The chassis carries a 16 kg robotic mower and keeps its electronics dry. Datum: ground under the drive axle, x forward, z up, mm.
- Gearmotors, 52 × 112, enter from both sides at z 105. Plates seat at y ±132, M5 screws ±34, ±24 about the axle; 11.5 N m peak.
- Caster bushes, 12 outside: (332, ±115), z 94 to 132.
- Shell mounts, 20 across, M6: x −106 and 235, y ±119, feet z 180, heads z 220. Limit the heads to 12 back, 8 ahead, 5 sideways.
- Blade guide, 88 across, with a 12 boss at (150, 46): through the floor at (150, 0), flange against z 105, four screws on 130.
- Battery 75 × 145 × 65 at x 252; its strap: z 119, screws (203.5, 0), (300.5, 0).
- Main board: z 146, screws (−64, ±46), (−37, 0/±92), (42, ±28/±92).
- Receiver: z 117, screws (322, −22), (328, 22).
- Finger comb: under z 72, screws x −60/−28, y ±72.
- M20 switch: tail, y 45, z 118.
- Cover: z 156, twelve screws (−167, ±58), (±53, ±133), (150, ±99), (280, ±99), (366, ±28).
- Lift sensors' leads: down through the front shelves at (302, ±110), then through 6 mm grommet holes in the tub's side walls, x 290, z 128.
- Cable clips: z 119, screws (150, ±60).

Wheels start at y ±157.5. 2,400 a year.

One moulding can hold all these places true to each other, and 2,400 a year pays for its mould. I choose PA6-GF30 with 4 mm walls, because the motors and casters load it all season.

The tub is deep round the gearmotors, floor at z 72, and steps up to z 105 over the blade and casters. It narrows ahead of the gearmotors and behind them, so that shelves outside the sealed space can carry mounts and casters. Each shell mount stands in a drained, oblong cup whose rim ends the float, 20 mm in all lengthwise and 10 sideways.

The motor pads face sideways, so the mould has a slide for each. The holes in the tub's walls, for the switch and the two lift leads, are drilled after moulding. A pad has a recess for an O-ring and four bosses for heat-set M5 inserts. The caster sockets are reamed after moulding, to keep both bushes in line.

The main board stands on nine hollow posts, cored from below to avoid thick lumps. A groove in the rim takes the cover's sealing cord. Inside corners between the tub's walls have a radius of at least 2 mm. Three places that carry load are still drawn sharp: where the shelves' edges meet the flange, where the cover's screw lugs hang from it, and where the three ribs of each caster socket meet the tub's wall, the shelf and the socket. Before the mould is made, the first need a radius of 2 mm and the others 1 mm; where two ribs close up at the socket, one radius fills the gap.

The model, in build123d:

```python
"""Chassis."""

import math
from functools import cache
from build123d import *

WHEEL_D = 210
AXLE_Z = WHEEL_D / 2
BLADE_X = 150
CASTER_X = 332
CASTER_Y = 115
FLOAT_BACK, FLOAT_AHEAD, FLOAT_SIDE = 12, 8, 5  # of the shell; the mower reverses and turns at half speed
MOUNTS = [(x, y) for x in (-106, 235) for y in (-119, 119)]
MOUNT_Z = 180
MOUNT_D = 20
TUB_WALL, TUB_DRAFT, TUB_CORNER = 4, 1.5, 15
COVE, ROOT = 2, 1  # radii of inside corners: between walls, and at the foot of ribs and small bosses
TUB_PLAN = [(-158, 88), (-88, 88), (-60, 122), (60, 122), (96, 88), (322, 88), (355, 52)]
REAR_FLOOR, FRONT_FLOOR, FLOOR_STEP = 72, 105, (54, 66)
FLANGE_Z, SHELF_Z, RIM_Z, FLANGE_W = 150, 153, 156, 9
CORD_OFFSET = 0.5
GROOVE_W = 5
GROOVE_Z = RIM_Z - 2.7
LUGS = [(x, side * y) for x, y in [(-167, 58), (-53, 133), (53, 133), (150, 99), (280, 99), (366, 28)] for side in (-1, 1)]
LUG_D = 10
REAR_SHELF = [(-144, 86), (-136, 141), (-81, 141), (-73, 102), (-88, 86)]
FRONT_SHELF = [(188, 86), (208, 141), (351, 141), (356, 94), (342, 64), (320, 86)]
SHELF_RIBS = [(-131, -131), (-96, -84), (210, 210), (256, 256)]  # x at the wall and at the tip
PAD_Y, PAD_BORE, PAD_SCREWS = 132, 53, [(x, z) for x in (-34, 34) for z in (-24, 24)]
SOCKET_Z = (94, 132)
SOCKET_D = 20
BUSH_D = 12
CUP_D = 26
POST_Z, TOWER_D, TOWER_TOP = 146, 38, 221
BATTERY, BATTERY_X = (75, 145, 65), 252
STRAP_W = 40
STRAP_SCREW_X = 48.5
STRAP_FOOT_Z = 119
COMB_SCREWS = [(x, y) for x in (-60, -28) for y in (-72, 72)]
MAIN_SWITCH_AT = (45, 118)
MAIN_SWITCH_D = 20
GROMMET_AT, GROMMET_HOLE, LIFT_LEAD_HOLE = (290, 128), 6, (302, 110)
MAIN_POSTS = [(-64, -46), (-64, 46), (-37, -92), (-37, 0), (-37, 92), (42, -92), (42, -28), (42, 28), (42, 92)]
RECEIVER_X = 326
RECEIVER_Z = 117
RECEIVER_SCREWS = [(-4, -22), (2, 22)]
CLIP_BOSS_D = 8
CLIP_PILOT = 2.9
TUB_CLIPS = [(150, -60, 119, 90), (150, 60, 119, -90)]
GUIDE_D = 88
GUIDE_PCD = 130
GUIDE_PIN_R = 46
INSERT_HOLE = {4: 5.6, 5: 6.4, 6: 8}
INSERT_L = {4: 8.1, 5: 9.5, 6: 12.7}


def lean(length, degrees):
    return abs(length) * math.tan(math.radians(degrees))


def circle_of(pcd, count, start=45):
    return [(pcd / 2 * math.cos(a), pcd / 2 * math.sin(a)) for a in (math.radians(start + 360 * k / count) for k in range(count))]


def outline(points, radius=0):
    """A flat face through corner points; a third figure, or radius, rounds a corner."""
    face = Face(Wire.make_polygon([p[:2] for p in points]))
    for p in points:
        if r := p[2] if len(p) > 2 else radius:
            face = face.fillet_2d(r, [face.vertices().sort_by_distance((*p[:2], 0))[0]])
    return face if face.normal_at().Z > 0 else -face


def section(points):
    """Half the section of a round piece, from (radius, height) corners."""
    return Plane.XZ * outline(points)


def peg(d, z0, z1, at=(0, 0), draft=0.5):
    """A boss or core pin, d across at z0, that narrows toward z1."""
    plane = Plane((*at, z0), x_dir=(1, 0, 0), z_dir=(0, 0, z1 - z0))
    return Solid.make_cone(d / 2, d / 2 - lean(z1 - z0, draft), abs(z1 - z0), plane) if draft else Solid.make_cylinder(d / 2, abs(z1 - z0), plane)


def hole(d, z0, z1, at=(0, 0)):
    return peg(d, z0, z1, at, 0)


def drafted(face, z0, z1, draft):
    """A flat outline, laid at z0 and drawn to z1 with draft."""
    return Solid.extrude_taper(Pos(0, 0, z0) * (face if z1 > z0 else -face), (0, 0, z1 - z0), draft)


def rib(a, b, t, z0, z1, reach=1.0, draft=0.6):
    """A rib from a to b, t thick at z0, that thins toward z1 and keeps the share reach of its length there."""
    along, thin = Vector(b[0] - a[0], b[1] - a[1]), lean(z1 - z0, draft)
    level = lambda z, x0, x1, half: Wire.make_polygon([(x0, -half, z), (x1, -half, z), (x1, half, z), (x0, half, z)])
    blade = Solid.make_loft([level(z0, 0, along.length, t / 2), level(z1, thin, along.length * reach - thin, t / 2 - thin)], ruled=True)
    return Plane((*a, 0), x_dir=along, z_dir=(0, 0, 1)) * blade


def corners(piece, way=-1, select=Select.ALL):
    """The sharp inside corners of the piece in hand, or with way 1 its sharp outside edges."""
    sides = {}
    for face in piece.faces():
        for edge in face.edges():
            sides.setdefault(edge, []).append((face, edge))

    def bend(edge):
        (a, rim), (b, _) = sides[edge]
        return a.normal_at(rim @ 0.5).cross(b.normal_at(rim @ 0.5)).dot(rim % 0.5)
    return piece.edges(select).filter_by(lambda edge: len(sides.get(edge, ())) == 2 and way * bend(edge) > 0.5)


def rooted(piece, radius, features, mode=Mode.ADD):
    """Adds ribs or bosses to the piece in hand, or takes them out of its hollow, with a radius at their roots."""
    add(features, mode=mode)
    fillet(corners(piece, -1 if mode == Mode.ADD else 1, Select.NEW), radius)


def across(points, half):
    """A side view (x, z), drawn right across the robot."""
    return Solid.extrude(Pos(0, -half, 0) * section(points), (0, 2 * half, 0))


@cache
def tub_outline(grow):
    """The tub's outline at its flange, widest at the gearmotors, grown outward."""
    face = outline([*((x, -y) for x, y in TUB_PLAN), *TUB_PLAN[::-1]], TUB_CORNER)
    face = Face(face.outer_wire().offset_2d(grow)) if grow else face
    return face if face.normal_at().Z > 0 else -face


def tub_body(inset, top=FLANGE_Z):
    """The tub as a solid: deep round the gearmotors, raised over blade and casters."""
    (x0, x1), rear, front, edge = (x - 0.7 * inset for x in FLOOR_STEP), REAR_FLOOR + inset, FRONT_FLOOR + inset, COVE + TUB_WALL - inset
    with BuildPart() as body:
        add(drafted(tub_outline(lean(top - FLANGE_Z, TUB_DRAFT) - inset), top, rear - 5, TUB_DRAFT))
        add(across([(-200, rear), (x0, rear, edge + COVE), (x1, front, 4 + inset), (400, front), (400, rear - 10), (-200, rear - 10)], 150), mode=Mode.SUBTRACT)
        fillet(corners(body, 1).filter_by(lambda e: e.center().Z < FLANGE_Z - 1), edge)
    return body.part


def side_plane(side):
    """At the face of a gearbox; z points outward along the axle."""
    return Plane((0, side * PAD_Y, AXLE_Z), x_dir=(-side, 0, 0), z_dir=(0, side, 0))


CASTERS = [(CASTER_X, -CASTER_Y), (CASTER_X, CASTER_Y)]
GUIDE_SCREWS = [(BLADE_X + x, y) for x, y in circle_of(GUIDE_PCD, 4)]
STRAP_SCREWS = [(BATTERY_X + way * STRAP_SCREW_X, 0) for way in (-1, 1)]


def wall_plane(x, y, z, out):
    """On the tub's outer face, below a point of its plan; z points outward."""
    out = Vector(*out)
    return Plane(Vector(x, y, z) - out * lean(FLANGE_Z - z, TUB_DRAFT), x_dir=(-out.Y, out.X, 0), z_dir=out - Vector(0, 0, lean(1, TUB_DRAFT))).location


MAIN_SWITCH = wall_plane(TUB_PLAN[0][0], *MAIN_SWITCH_AT, (-1, 0))
GROMMETS = [wall_plane(GROMMET_AT[0], side * TUB_PLAN[-2][1], GROMMET_AT[1], (0, side)) for side in (-1, 1)]
WALL_HOLES = [(MAIN_SWITCH, MAIN_SWITCH_D + 0.5), *((place, GROMMET_HOLE) for place in GROMMETS)]


def oblong(d, z0, z1, at, draft):
    """A tower or its hollow, drawn out round a mount by what the shell floats further lengthwise than sideways."""
    with BuildSketch() as plan:
        with Locations((at[0] + (FLOAT_AHEAD - FLOAT_BACK) / 2, at[1])):
            SlotCenterToCenter(FLOAT_BACK + FLOAT_AHEAD - 2 * FLOAT_SIDE, d)
    return drafted(plan.sketch.face(), z0, z1, draft)


def eased(hollow, floor):
    """A hollow with a radius round its floor."""
    return hollow.fillet(COVE, hollow.edges().filter_by_position(Axis.Z, floor - 0.1, floor + 0.1))


drilled = True

rear, front, wall_y = REAR_FLOOR + TUB_WALL, FRONT_FLOOR + TUB_WALL, TUB_PLAN[-2][1] - 3.2
under, pocket = SHELF_Z - TUB_WALL, BATTERY[0] / 2 + 1.6
receiver = [(RECEIVER_X + x, y) for x, y in RECEIVER_SCREWS]
with BuildPart() as tub:
    add(tub_body(0))
    # sealing rim, screw lugs and the shelves outside it
    rooted(tub, COVE, drafted(tub_outline(FLANGE_W), FLANGE_Z, FLANGE_Z - 1.8, 80))
    add([drafted(tub_outline(FLANGE_W), FLANGE_Z, SHELF_Z, 0.6), drafted(tub_outline(CORD_OFFSET + GROOVE_W / 2 + 2.2), SHELF_Z, RIM_Z, 1)])
    add([drafted(outline([(x, side * y) for x, y in shelf], 9), SHELF_Z, under, 2) for shelf in (REAR_SHELF, FRONT_SHELF) for side in (-1, 1)])
    add([peg(LUG_D, SHELF_Z, z, at, 1) for at in LUGS for z in (RIM_Z, RIM_Z - 18)])
    # towers for the shell's mounts, caster sockets and their ribs, and a pad with four bosses for each motor plate
    rooted(tub, COVE, [oblong(TOWER_D, SHELF_Z - 1, TOWER_TOP, at, 0.7) for at in MOUNTS] + [peg(CUP_D + 7, under + 1, SOCKET_Z[1] - 3.5, at, 1) for at in CASTERS])
    rooted(tub, COVE, [peg(SOCKET_D, SOCKET_Z[1] - 3, SOCKET_Z[0], at, 0.8) for at in CASTERS])
    rooted(tub, ROOT, [rib((x0, side * wall_y), (x1, side * (MOUNTS[1][1] + 6)), 3, under + 1, under - 28, 0.12) for x0, x1 in SHELF_RIBS for side in (-1, 1)]
           + [rib((CASTER_X - 10, side * (CASTER_Y + 9)), (266, side * 133), 3, under + 1, under - 18, 0.15) for side in (-1, 1)]
           + [side_plane(side) * peg(d, -16, 0, at, 1) for side in (-1, 1) for d, at in [(PAD_BORE + 9.1, (0, 0)), *((14.1, at) for at in PAD_SCREWS)]])
    add([rib((x, side * y), (CASTER_X, side * CASTER_Y), 3.6, under + 1, FRONT_FLOOR + 3) for x, y in ((294, wall_y - 2), (315, wall_y - 2), (CASTER_X, 70)) for side in (-1, 1)])
    with BuildPart(mode=Mode.SUBTRACT) as room:
        add(tub_body(TUB_WALL, RIM_Z + 1))
        rooted(room, ROOT, [rib((x, side * 119), (x, side * 103), 2.8, rear - 1, FLANGE_Z - 10, 0.25) for x in (-31, 31) for side in (-1, 1)], Mode.SUBTRACT)  # gussets beside the gearboxes
        # hollow posts for the main board; bosses for guide, comb, battery strap, receiver and clips
        rooted(room, COVE, [peg(15, rear - 1, POST_Z - 10, at, 1.2) for at in MAIN_POSTS], Mode.SUBTRACT)
        inside = [peg(8, POST_Z - 11, POST_Z, at, 1) for at in MAIN_POSTS] + [peg(CLIP_BOSS_D, front - 1, z, (x, y)) for x, y, z, turn in TUB_CLIPS]
        inside += [peg(9.5, floor - 1, floor + 10, at, 1) for floor, spots in ((front, GUIDE_SCREWS), (rear, COMB_SCREWS)) for at in spots]
        inside += [peg(8, front - 1, z, at, 1) for z, spots in ((STRAP_FOOT_Z, STRAP_SCREWS), (RECEIVER_Z, receiver)) for at in spots]
        # gussets beside the guide, and the battery's pocket, whose end ribs brace the floor
        for side in (-1, 1):
            inside += [rib((x, side * (wall_y + 0.5)), (x, side * 70), 2.6, front - 1, FLANGE_Z - 4, 0.25) for x in (120, 180)]
            inside += [rib((x0, side * (wall_y + 0.5)), (x, side * (y + 3)), 2.6, front - 1, front + 7) for x0, (x, y) in zip((193, 107), GUIDE_SCREWS)]
            inside += [rib((BATTERY_X + dx, side * (wall_y + 0.5)), (BATTERY_X + dx, side * (BATTERY[1] / 2 + 0.3)), 2.6, front - 1, front + 30) for dx in (-22, 22)]
            inside += [rib((BATTERY_X + way * pocket, side * (wall_y + 0.5)), (BATTERY_X + way * pocket, side * (STRAP_W / 2 + 3)), 2.6, front - 1, front + 10) for way in (-1, 1)]
        rooted(room, ROOT, inside, Mode.SUBTRACT)
    add(drafted(tub_outline(CORD_OFFSET + GROOVE_W / 2), RIM_Z, GROOVE_Z, 1) - drafted(tub_outline(CORD_OFFSET - GROOVE_W / 2), GROOVE_Z, RIM_Z, 1), mode=Mode.SUBTRACT)
    with BuildPart(mode=Mode.SUBTRACT):
        add([peg(9.6, REAR_FLOOR, POST_Z - 13.5, at, 1.2) for at in MAIN_POSTS] + [peg(2.9, POST_Z, POST_Z - 11, at) for at in MAIN_POSTS])
        add([peg(3.5, RIM_Z, RIM_Z - 15.5, at) for at in LUGS] + [peg(2.9, z, front - 1, at) for z, spots in ((STRAP_FOOT_Z, STRAP_SCREWS), (RECEIVER_Z, receiver)) for at in spots])
        add([peg(3.5, floor - TUB_WALL, floor + 7.5, at) for floor, spots in ((front, GUIDE_SCREWS), (rear, COMB_SCREWS)) for at in spots])
        for x, y in MOUNTS:  # each mount stands on a seat in a drained cup, whose rim ends the shell's float
            add([eased(oblong(TOWER_D - 7.4, under - 1, MOUNT_Z - 4, (x, y), 1), MOUNT_Z - 4), eased(oblong(MOUNT_D + 2 * FLOAT_SIDE + 0.1, TOWER_TOP, MOUNT_Z + 1.2, (x, y), 0.7), MOUNT_Z + 1.2),
                 peg(MOUNT_D + 1, MOUNT_Z + 1.2, MOUNT_Z, (x, y), 15), hole(6.6, under, MOUNT_Z, (x, y)),
                 rib((x, y), (x, y - math.copysign(TOWER_D / 2 + 2, y)), 5, TOWER_TOP, MOUNT_Z, draft=1)])
        add([eased(peg(CUP_D, SHELF_Z, SOCKET_Z[1], at), SOCKET_Z[1]) for at in CASTERS] + [hole(BUSH_D, *SOCKET_Z, at) for at in CASTERS])
        add([peg(7, under, SHELF_Z, (LIFT_LEAD_HOLE[0], side * LIFT_LEAD_HOLE[1]), 1) for side in (-1, 1)] + [peg(CLIP_PILOT, z, front, (x, y)) for x, y, z, turn in TUB_CLIPS])
        for d, at in ((GUIDE_D + 0.8, (BLADE_X, 0)), (12.8, (BLADE_X, GUIDE_PIN_R))):  # chamfered, to clear the radius at the guide's flange
            add([peg(d, FRONT_FLOOR, front + 1, at, 1), peg(d + 2 * COVE, FRONT_FLOOR, FRONT_FLOOR + COVE + 0.5, at, 45)])
        for side in (-1, 1):
            add([side_plane(side) * s for s in (peg(PAD_BORE + 0.4, 0, -17), hole(PAD_BORE + 4.6, 0, -1.5), *(peg(INSERT_HOLE[5], 0, -INSERT_L[5] - 1, at) for at in PAD_SCREWS))])
        if drilled:
            add([place * hole(d, 1, -TUB_WALL - 1) for place, d in WALL_HOLES])

result = tub.part
```
